One housing design must serve both ends of a belt slide: drive and idler, 2,000 a year. Datum: the body's end face, the centre line, the bed.

The body offers four stud heads, 7.9 dia, 9.7 long, at y ±33, heights 11 and 59, with 45° flanks facing the body from 4.6 out, and two 4 mm dowels, 6 long, at y ±37, height 4. The shaft crosses 35 out at height 35, in two 42 x 12 bearings with outer faces at y ±36.3. At the idler end a block 48.6 wide slides 3 mm each way instead. Ears at its foot, 79 over both, 42 to 50 out and up to height 10.7, are pulled by M4 screws at y ±35.5, height 6.7. The pulley is 50 over its flanges; its 30 mm belt leaves at heights 11 and 59. A motor plate fits one side: spigot 50.95 x 1.3, four M5 on a 41 square. A 68 mm cover strip ends here at height 65. A 25 mm buffer with M6 stud, height 37, pushes outwards with up to 7 kN. Room: 75 long, 95 wide, 85 high.

Bearing seats, dowel holes and joint face must agree closely, so I mill and bore the housing from 6061-T6 and anodise it.

The pulley room opens downwards, 49 mm wide and 62 high, so belt and pulley go in from below. Both sides get the 42 mm seat, circlip groove, 51 mm recess and M5 threads, which lets one part serve either end.

Long screws from the end, in line with the studs, would leave 0.25 mm to the bearing seat and cross the motor plate's threads. M5 set screws from the sides bear on the stud flanks instead, 5.2 mm from the joint.

One dowel enters a hole and the other a slot, so their spacing need not be exact.

The wall behind the buffer is 6 mm thick. As a clamped beam 49 mm long and 38 high it sees about 170 MPa at 7 kN, spread over the buffer's 25 mm, below the alloy's yield of some 275 MPa.

CAD program (CadQuery, mm):

```python
"""End housing. The same at both ends; it meets the body at x = 0."""

import math
import cadquery as cq

BODY_W = 85
BODY_H = 65
SIDE = BODY_W / 2
AXIS_Z, AXIS_X = 35, 35  # the pulleys' axes: height, and distance beyond the body's ends
PORT_Y = 33
PORT_RISE = 24
PORTS = [(s * PORT_Y, AXIS_Z + t * PORT_RISE) for s in (-1, 1) for t in (-1, 1)]
PILOT_D = 4
PILOT_HOLE_L = 7
PILOT_SLIP = 0.03
PILOT_SLOT_L = 5
PILOTS = [(s * 37, 4) for s in (-1, 1)]
SOLE_THREAD = 6.5
HUB_Y = 24.3
BUFFER_STUD = (6, 6)
BUFFER_Z = 37
HOUSING_L, HOUSING_H, RIDGE_H, RIDGE_L, BEVEL = 66.5, 68.5, 73, 13, 4.5
RECESS_D, RECESS_DEPTH, PRY_L, PRY_W, PRY_DEPTH = 51, 1.5, 5, 4, 3  # a blade reaches under the cap through the notches
PRY_NOTCHES = [(-AXIS_X + RECESS_D / 2, AXIS_Z, 0), (-AXIS_X, AXIS_Z - RECESS_D / 2, 90)]  # place and direction
FACE_SQUARE, FACE_THREAD = 41, 10
ROOM_X, ROOM_Y, ROOM_Z, ROOM_R = (-63.5, -6), 24.5, 62, 8.5
BELT_WAY_W, LOWER_WAY_Z, UPPER_WAY_Z, UPPER_WAY_H = 36, 16, 58, 7
SOLE_L = 65
SOLE_Y = 30.3
SOLE_T = 2.5
SOLE_R = 3.5
SOLE_SINK = 0.4  # the bottom plate lies this far above the mounting face, so that a thick sheet never stands proud of it
SOLE_SEAT = SOLE_SINK + SOLE_T
SOLE_SCREWS = [(x, s * y) for x, y in ((-60.5, 26), (-5, 23.5)) for s in (-1, 1)]
TAB_X, TAB_Y, TAB_Z, TAB_R = (-54, -37.5), 39.8, 10.9, 1.7  # room for the tension block's ears to move 3 mm each way
NOTCH_X, NOTCH_Y, NOTCH_Z, NOTCH_R, TENSION_Y, TENSION_Z = -57, 31.5, 10.5, 3.2, 35.5, 6.7
YOKE_LOCK = (-25, 6.4)  # a set screw on the far side locks the tension block
STRIP_SLOT_W = 72
STRIP_SLOT_H = 3.2
STRIP_SLOT_L = 11
STRIP_SCREW_X = -5.5
STRIP_SCREW_Y = 22.5
STUD_HOLE = 8.3
STUD_HOLE_L = 10
GRUB_X = -5.2
GRUB_MOUTH = 6.4
ENTRY_L = 10
ENTRY_W = 6.5
ENTRY_DEPTH = 0.8
DRIVE_BEARING = (20, 42, 12)
DRIVE_CLIP = (44.5, 1.85, 1.75, 4.1)
BEARING_OUT = HUB_Y + DRIVE_BEARING[2]
CLIP_Y = BEARING_OUT + 0.15  # end float, so that the circlips never pinch the bearings
THREAD_PITCH = {3: 0.5, 4: 0.7, 5: 0.8, 6: 1}
CLEARANCE = {3: 3.4, 4: 4.5, 5: 5.5, 6: 6.6}
LEAD_IN, EDGE_BREAK, SMALL_BREAK = 0.5, 0.4, 0.3


def drilled(d, depth):
    """A blind hole with the point of a 140 degree drill."""
    tip = depth + d / 2 * math.tan(math.radians(20))
    profile = cq.Workplane("XZ").polyline([(0, 0), (d / 2, 0), (d / 2, -depth), (0, -tip)]).close()
    return profile.revolve(360, (0, 0), (0, 1)).val()


def tap_drill(size):
    return round(size - THREAD_PITCH[size], 1)


def pilot_depth(size, depth):
    return depth + 3 * THREAD_PITCH[size]


def tapped(size, depth):
    thread = cq.Solid.makeCylinder(size / 2, depth, cq.Vector(0, 0, -depth))
    return drilled(tap_drill(size), pilot_depth(size, depth)).fuse(thread)


def countersink(d):
    return cq.Solid.makeCone(0, d / 2, d / 2, cq.Vector(0, 0, -d / 2))


def cut_slot(part, length, width, depth, face):
    """A round-ended slot at the origin of that face, with its edge broken."""
    slot = face.slot2D(length, width).extrude(-depth)
    edge = face.workplane(offset=-SMALL_BREAK).slot2D(length, width).extrude(SMALL_BREAK, taper=-45)
    return part.cut(slot).cut(edge)


def rounded_room(x, y, z, r):
    """A room from the mounting face up to z, with rounded upright corners."""
    room = cq.Workplane().box(x[1] - x[0], 2 * y, z, centered=(True, True, False))
    return room.edges("|Z").fillet(r).translate((sum(x) / 2, 0, 0))


def side_face(s, x, z):
    return cq.Workplane(cq.Plane((x, s * SIDE, z), (1, 0, 0), (0, s, 0)))


def housing_outline():
    foot = -RIDGE_L - (RIDGE_H - HOUSING_H)
    return [(0, 0), (0, RIDGE_H), (-RIDGE_L, RIDGE_H), (foot, HOUSING_H), (BEVEL - HOUSING_L, HOUSING_H), (-HOUSING_L, HOUSING_H - BEVEL), (-HOUSING_L, 0)]


def meets_hand(edge):
    c = edge.Center()
    side = abs(c.y) > SIDE - 0.01
    foot = c.x < NOTCH_X + 0.1 and c.z < NOTCH_Z + 0.1 and (c.z < 0.1 or c.x < 0.1 - HOUSING_L)
    ridge = c.z > RIDGE_H - 0.01 and c.x > -0.01
    return side or foot or ridge


housing = cq.Workplane("XZ").polyline(housing_outline()).close().extrude(SIDE, both=True)

# the tension screws' notches
notches = (
    cq.Workplane("YZ", origin=(NOTCH_X, 0, 0))
    .pushPoints([(s * (NOTCH_Y + NOTCH_Z), 0) for s in (-1, 1)])
    .rect(2 * NOTCH_Z, 2 * NOTCH_Z)
    .extrude(-HOUSING_L)
    .edges("|X")
    .fillet(NOTCH_R)
)
housing = housing.cut(notches)

# the edges that a hand meets are broken: both sides, the front of the ridge, and all round the notches and the rear's foot
housing = housing.edges().filter(meets_hand).chamfer(EDGE_BREAK)

# from below: pulley room, the ears' room, the bottom plate's recess
housing = (
    housing.cut(rounded_room(ROOM_X, ROOM_Y, ROOM_Z, ROOM_R))
    .cut(rounded_room(TAB_X, TAB_Y, TAB_Z, TAB_R))
    .cut(rounded_room((-SOLE_L, SOLE_L), SOLE_Y, SOLE_SEAT, SOLE_R))
)
sole_thread = tapped(3, SOLE_THREAD)
housing = (
    housing.copyWorkplane(cq.Workplane(cq.Plane((0, 0, SOLE_SEAT), (1, 0, 0), (0, 0, -1))))
    .pushPoints(SOLE_SCREWS)
    .cutEach(lambda loc: sole_thread.moved(loc), True)
)

# towards the body: belt ways, strip slot, stud and dowel holes, buffer thread
lower_way = cq.Workplane().box(AXIS_X, BELT_WAY_W, LOWER_WAY_Z, centered=(False, True, False))
housing = housing.cut(lower_way.translate((-AXIS_X, 0, 0)))
strip_face = cq.Workplane("YZ", origin=(0, 0, BODY_H + STRIP_SLOT_H / 2))
housing = cut_slot(housing, STRIP_SLOT_W, STRIP_SLOT_H, STRIP_SLOT_L, strip_face)
pilot_hole = drilled(PILOT_D + PILOT_SLIP, PILOT_HOLE_L)
pilot_mouth = countersink(PILOT_D + 2 * LEAD_IN)
housing = (
    housing.copyWorkplane(cq.Workplane("YZ"))
    .pushPoints([(0, UPPER_WAY_Z)])
    .slot2D(BELT_WAY_W, UPPER_WAY_H)
    .cutBlind(ROOM_X[1] - 2)
    .pushPoints(PORTS)
    .cskHole(STUD_HOLE, STUD_HOLE + 2 * LEAD_IN, 90, STUD_HOLE_L)
    .pushPoints([PILOTS[0]])
    .cutEach(lambda loc: pilot_hole.moved(loc), True)
    .pushPoints([PILOTS[1]])
    .slot2D(PILOT_SLOT_L, PILOT_D + PILOT_SLIP)
    .cutBlind(-PILOT_HOLE_L)
    .pushPoints(PILOTS)
    .cutEach(lambda loc: pilot_mouth.moved(loc), True)
    .pushPoints([(0, BUFFER_Z)])
    .hole(BUFFER_STUD[0], -ROOM_X[1])
)
housing = (
    housing.copyWorkplane(cq.Workplane("XY", origin=(0, 0, RIDGE_H)))
    .pushPoints([(STRIP_SCREW_X, s * STRIP_SCREW_Y) for s in (-1, 1)])
    .hole(4, RIDGE_H - BODY_H - STRIP_SLOT_H)
)

# the tension screws and their lock
housing = (
    housing.copyWorkplane(cq.Workplane("YZ", origin=(NOTCH_X, 0, 0)))
    .pushPoints([(s * TENSION_Y, TENSION_Z) for s in (-1, 1)])
    .circle(CLEARANCE[4] / 2)
    .cutBlind(TAB_X[0] - NOTCH_X + 2)
)
housing = (
    housing.copyWorkplane(cq.Workplane("XZ", origin=(0, SIDE, 0)))
    .pushPoints([YOKE_LOCK])
    .circle(4 / 2)
    .cutBlind(SIDE - ROOM_Y)
)

# both sides: bearing seat 42 H7, circlip groove, cap recess, motor plate threads, stud locks
seat_r, clip_r, recess_r = DRIVE_BEARING[1] / 2, DRIVE_CLIP[0] / 2, RECESS_D / 2
clip_out = CLIP_Y + DRIVE_CLIP[2]
clip_in = clip_out - DRIVE_CLIP[1]
recess_y = SIDE - RECESS_DEPTH
seat = (
    cq.Workplane("XY")
    .polyline([
        (0, 0),
        (seat_r, 0),
        (seat_r, clip_in),
        (clip_r, clip_in),
        (clip_r, clip_out),
        (seat_r, clip_out),
        (seat_r, recess_y - LEAD_IN),
        (seat_r + LEAD_IN, recess_y),
        (recess_r, recess_y),
        (recess_r, SIDE),
        (0, SIDE),
    ])
    .close()
    .revolve(360, (0, 0), (0, 1))
    .translate((-AXIS_X, 0, AXIS_Z))
)
housing = housing.cut(seat).cut(seat.mirror("XZ"))

face_thread = tapped(5, FACE_THREAD)
for s in (-1, 1):
    for x, z, angle in PRY_NOTCHES:
        housing = cut_slot(housing, PRY_L, PRY_W, PRY_DEPTH, side_face(s, x, z).transformed(rotate=(0, 0, angle)))
    housing = (
        housing.copyWorkplane(side_face(s, -AXIS_X, AXIS_Z))
        .rarray(FACE_SQUARE, FACE_SQUARE, 2, 2)
        .cutEach(lambda loc: face_thread.moved(loc), True)
        .pushPoints([(AXIS_X + GRUB_X, t * PORT_RISE) for t in (-1, 1)])
        .cskHole(5, GRUB_MOUTH, 90, SIDE - PORT_Y)
    )
    housing = cut_slot(housing, 2 * ENTRY_L, ENTRY_W, ENTRY_DEPTH, side_face(s, 0, AXIS_Z - PORT_RISE))

result = housing
```
